Inside a robot's wrist, a toothed belt links two parallel shafts 80 mm apart at equal speed. Design the pulley that sits on the end of each.

- Belt: round-tooth, 5 mm pitch, 9 mm wide; it runs between 4 and 13 mm from the shaft bearing's face
- Shaft: Ø10 with a 3 × 3 × 10 mm key; an M4 screw in its end draws the pulley on
- Bearing: 10 × 22 × 6 mm; only its inner ring may be touched
- Torque: up to 5.7 N m, reversing, without any play
- Room: Ø60 round the shaft, 18 mm out from the bearing
- On the outer side a separate thin disc under the end screw keeps the belt on
- Two per robot, 3,000 a year

The room decides the tooth count. With 36 teeth the flange would be about Ø61, too big, so I take 30. The pitch radius is 23.9 mm, and 5.7 N m pull the belt with 240 N.

Reversing torque would hammer a loose key. The bore is therefore 0.012 mm under size and pressed on, with a keyway 1.4 mm deep as a second path. If the key took everything, it would see 1,140 N on 1.2 × 7 mm, or 136 MPa, which C45 stands.

The toothed part is 11 mm wide for the 9 mm belt. Only the bearing side has a flange, Ø51.8; the disc guides the belt on the other side. A small hub of Ø14.5 stands 1 mm proud of that flange and touches the inner ring alone.

It is turned in one piece, then the tooth gaps are milled and the keyway broached. The total length is 14 mm.

The model, in FreeCAD:

```python
"""Head pulley. z = 0 is its outer end, under the disc; the hub's end at z = 14 stands on the bearing, and the brief's distances count back from there."""

import math
import FreeCAD as App
import Part
from FreeCAD import Vector

TIGHT = 0.012  # on the diameter of a pressed shaft (k5), off that of a pressed seat (N7)
BELT_PITCH = 5
BELT_LAND = 0.57
PULLEY_W = 11
TEETH_HEAD, GROOVE = 30, (3.3, 2.2)
PARALLEL_KEY_B = 3  # width
KEY_WAY = 1.4


def spun(profile):
    """Revolves (radius, level) points about the axis."""
    points = [Vector(r, 0, z) for r, z in profile]
    face = Part.Face(Part.makePolygon(points + points[:1]))
    return face.revolve(Vector(0, 0, 0), Vector(0, 0, 1), 360)


def pulley_radius(teeth):
    return teeth * BELT_PITCH / (2 * math.pi) - BELT_LAND


def keyway(d, start, end, width=PARALLEL_KEY_B, depth=KEY_WAY):
    return Part.makeBox(d / 2 + depth, width, end - start, Vector(0, -width / 2, start))


def groove(r):
    """A belt groove on +x, round at its bottom and open outward."""
    width, depth = GROOVE
    half = width / 2
    centre, outer = r - depth + half, r + 1
    a, b = Vector(centre, half, 0), Vector(centre, -half, 0)
    c, d = Vector(outer, -half, 0), Vector(outer, half, 0)
    wire = Part.Wire([
        Part.Arc(a, Vector(r - depth, 0, 0), b).toShape(),
        Part.LineSegment(b, c).toShape(),
        Part.LineSegment(c, d).toShape(),
        Part.LineSegment(d, a).toShape(),
    ])
    return Part.Face(wire).extrude(Vector(0, 0, PULLEY_W))


teeth, bore_d = TEETH_HEAD, 10 - TIGHT
seat, length = 14.5, 14
r, lead = pulley_radius(teeth), 0.3

# The toothed end and the hub's end, each from the bore outward.
near = [(bore_d / 2, lead), (bore_d / 2 + lead, 0), (r, 0), (r, PULLEY_W), (r + 2.6, PULLEY_W)]
far = [(bore_d / 2, length - lead), (bore_d / 2 + lead, length), (seat / 2 - 0.3, length), (seat / 2, length - 0.3),
       (seat / 2, PULLEY_W + 2), (r + 2.6, PULLEY_W + 2)]

part = spun(near + far[::-1])
slot = groove(r)
slots = [slot.rotated(Vector(0, 0, 0), Vector(0, 0, 1), 360 * k / teeth) for k in range(teeth)]
part = part.cut(slots)
part = part.cut(keyway(bore_d, 0, length))

result = part.removeSplitter()
Part.show(result)
```
